Bare copper at up to 58 V runs as low as 4.5 mm above the earthed steel floor of a power case, and something must lie on that floor so that a dropped tool or a bent bar cannot short it. With x from the case's front (negative rearwards) and y from its middle, the copper, apart from a riser 34 mm above the floor at the rear, covers x -225 to -36 and y ±211. Seven hexagonal insulators, 25 mm across flats, stand directly on the steel at x -205 (y -117, -25, 126, 182) and x -115 (y -117, 36, 126). The flat floor is free from x -250 to -24 and y ±218, and 2,000 sets a year are needed.

A sheet stuck to the floor uses almost none of the 4.5 mm gap. Flame-retardant polycarbonate film 0.5 mm thick is tough enough for a dropped screwdriver and leaves 4 mm of air.

It measures 201 x 430 mm, from x -230 to -29, so it reaches at least 4 mm past the low copper on every side and stays on the flat of the floor.

The insulators must clamp on steel, not on plastic that creeps. They are 28.9 mm over the corners, so seven 30 mm holes let them stand through in any rotation. Corners of 3 mm radius are less likely to lift than sharp ones.

A steel-rule die cuts outline and holes in one stroke from self-adhesive sheet, a cheap tool that suits this volume.

CAD program (FreeCAD, mm):

```python
"""Insulating film."""

import FreeCAD as App
import Part
from FreeCAD import Vector

RISER_Y = 25
CONTACTOR_SPAN = 90
SHUNT_SPAN = 90
JOINT_X = -115
BUS_X = JOINT_X - CONTACTOR_SPAN
LOAD_Y, BATTERY_Y, PRIORITY_Y = -117, 36, 182
DISCONNECT_Y = BATTERY_Y + SHUNT_SPAN
BUS_Y = (LOAD_Y, -RISER_Y, DISCONNECT_Y, PRIORITY_Y)
JOINTS = [(BUS_X, y) for y in BUS_Y] + [(JOINT_X, y) for y in (LOAD_Y, BATTERY_Y, DISCONNECT_Y)]
FILM_X, FILM_W, FILM_HOLE, T_FILM = (-230, -29), 430, 30, 0.5

film = Part.makeBox(FILM_X[1] - FILM_X[0], FILM_W, T_FILM, Vector(FILM_X[0], -FILM_W / 2, 0))
corners = [e for e in film.Edges if abs(e.tangentAt(e.FirstParameter).z) > 0.9]
film = film.makeFillet(3, corners)

holes = [Part.makeCylinder(FILM_HOLE / 2, T_FILM + 2, Vector(x, y, -1)) for x, y in JOINTS]
film = film.cut(holes)

result = film
Part.show(result)
```
